A rail lifting clamp has two jaws that swing on one common pin, held in the clamp's frame.

Measured along the pin from the clamp's middle:
- Frame plates with 32 mm holes stand from 126 to 151 mm on each side.
- Jaw lugs with 32 mm bushes, 25 wide, are centred at ±101 (one jaw) and ±176 (the other).
- At one end a 10 mm keeper plate with a 32.2 mm bore lies from 195 to 205. It is welded to the pin on its outer face with a 5 mm fillet, and stops the pin turning.

Worst load in work: each inner lug pulls 19.4 kN one way, each outer lug 19.4 kN the other. The jaws swing about 23° at each closing, without grease, in rain and ballast dust. The pin must push in by hand from the keeper's end.

Opposed lugs 75 mm apart bend the pin with 19.4 × 75 = 1.46 kN·m. A diameter of 31.86 mm has a section modulus of 3,175 mm³, so the stress is about 460 MPa. Structural steel would yield; 42CrMo4 at 750 MPa does not.

The pin is turned and ground from bar. It is welded to its keeper with preheat, then hard-chromed, because the bushes run dry and rust would wear them. It is ground 0.14 mm under the hole size. Chrome of 0.02 mm on the surface leaves 0.1 mm of play, enough to push it through six holes.

It is 416 mm long. One end stands 7 mm out of the keeper, to carry the 5 mm fillet. The other passes the last bush by 15.5 mm. Both ends have a 1 mm chamfer; the one at the free end leads into the bushes. There are no shoulders or grooves, so nothing raises the bending stress.

CAD program (CadQuery, mm):

```python
"""Hinge pin, along z: its keeper's end is at z = 0, the clamp's middle at z = 212."""

import cadquery as cq

LEAD_IN = 1
HINGE_D = 32
HINGE_FRONT, HINGE_BACK = 204, 212
HINGE_PLAY = 0.14  # 0.1 once the pin is plated

result = (
    cq.Workplane("XY")
    .circle((HINGE_D - HINGE_PLAY) / 2)
    .extrude(HINGE_FRONT + HINGE_BACK)
    .faces("<Z or >Z")
    .edges()
    .chamfer(LEAD_IN)
)
```
